An operator must see the drill but not reach the turning chuck. This is the fixed-height upper part of a drill press's chuck guard.

Datum: the spindle's axis, at the head's underside; angles from straight behind, heights downward.
- Chuck: 50 mm diameter, from 61 to 157 mm down when raised. The quill's 74 mm collar passes inside the guard.
- Carrier: a rod at 98 degrees, with a flat facing the spindle 66 mm from its axis and M4 threads 17 and 43 mm down. It turns in a holder that reaches 7.5 mm down, to swing the guard aside.
- A sliding skirt, made to suit, hangs inside on two M5 bolts with square necks. A radius of 50 mm must stay free inside it.
- Front and both sides are to be covered; the rear may stay open.
- Hot chips, cutting fluid, knocks from workpieces.
- 1,500 a year.

Seeing through it and surviving knocks points to polycarbonate; acrylic is as clear but cracks. Cutting fluid can craze polycarbonate in time and make it brittle, so it is wiped off after work, and a crazed guard is replaced. A 4 mm sheet is cut flat with all its holes, then bent hot over a round form, which needs no mould.

The outside radius is 66 mm, so the guard lies on the rod's flat. That leaves 62 mm inside, where a skirt of the same thickness still keeps 58 mm free. The arc runs from 70 to 290 degrees: 220 degrees round front and sides, open behind.

It is 138 mm high, from 8 to 146 mm down. The raised chuck's last 11 mm are left to the skirt. Two 4.5 mm holes take the rod's screws. Two 5.4 mm square holes near the lower corners pass the skirt's bolts. The bolts' square necks are about 3.5 mm long and end within the skirt's 4 mm, so they never reach these holes. The skirt needs upright slots 5.4 mm wide to keep the bolts from turning; then the user can turn the nuts from outside with one hand. In the guard, round 5.5 mm holes would do as well and leave no sharp corners for cracks to start from.

CAD program (OpenSCAD, mm):

```openscad
// Guard.

$fn = 96;

GUARD_R = 66;
GUARD_T = 4;
GUARD_SLOT = 5.4;
GUARD_SPAN = [70, 290];  // degrees from behind
GUARD_BOLTS = [79, 281];  // degrees from behind
SKIRT_R = GUARD_R - GUARD_T;
GUARD_Z = [-146, -8];
GUARD_BOLT_Z = -133;
ROD_ANGLE = 98;
ROD_SCREWS = [-17, -43];

module curved_sheet(inner, thickness, angles, heights) {
    rotate([0, 0, angles[0]])
        rotate_extrude(angle = angles[1] - angles[0], $fn = 360)
            translate([inner, heights[0]])
                square([thickness, heights[1] - heights[0]]);
}

module radial(r, angle, z) {
    rotate([0, 0, angle])
        translate([r, 0, z])
            rotate([0, 90, 0])
                children();
}

module guard() {
    difference() {
        curved_sheet(SKIRT_R, GUARD_T, GUARD_SPAN, GUARD_Z);
        for (a = GUARD_BOLTS)
            radial(GUARD_R, a, GUARD_BOLT_Z)
                cube([GUARD_SLOT, GUARD_SLOT, 3 * GUARD_T], center = true);
        for (z = ROD_SCREWS)
            radial(GUARD_R, ROD_ANGLE, z)
                cylinder(r = 2.25, h = 3 * GUARD_T, center = true);
    }
}

guard();
```
